Inside a cabinet's high-voltage box, each pole's main fuse must be joined to its contactor, which makes 1,000 joints a year. The fuse's 25 mm wide tag is screwed down on an insulating post, and the contactor's terminal stands 96 mm to the side at the same height; both have M8 threads pointing up. An insulating barrier rises from the contactor 18.5 mm from that terminal's axis, alongside the joint. The conductor carries up to 172 A in still, dry air at as much as 936 V, and lies between the post and the fuse's tag.

Both seats are level, so a straight flat bar is enough. I cut it by laser from 3 mm electrolytic copper, 25 mm wide to match the fuse's tag and 121 mm long, which leaves 12.5 mm beyond each screw. Half its width also keeps it 6 mm off the contactor's barrier.

The section is 75 mm², so 172 A gives 2.3 A/mm². Over the 96 mm between the screws that makes about 22 microhms and 0.7 W, little enough for still air.

The holes are 9 mm for M8, which takes up small errors between post and contactor. The corners are rounded to 3 mm and the edges tumbled, since sharp points have no place at this voltage. Tin plating keeps the bolted faces from oxidising.

The part in CadQuery (millimetres):

```python
"""Fuse bar."""

import cadquery as cq

CLEAR = {3: 3.4, 4: 4.5, 5: 5.5, 6: 6.6, 8: 9, 10: 11, 12: 13.5, 16: 18, 20: 22}  # clearance holes to ISO 273, except M16, which has 17.5 there
BATTERY_X = 170
BAR_W = 25
BAR_T = 3
CONTACTOR_X = 74

pitch = BATTERY_X - CONTACTOR_X

result = (
    cq.Workplane("XY")
    .center(0, pitch / 2)
    .rect(BAR_W, pitch + BAR_W)
    .extrude(BAR_T)
    .edges("|Z")
    .fillet(3)
    .cut(
        cq.Workplane("XY")
        .pushPoints([(0, 0), (0, pitch)])
        .circle(CLEAR[8] / 2)
        .extrude(BAR_T)
    )
)
```
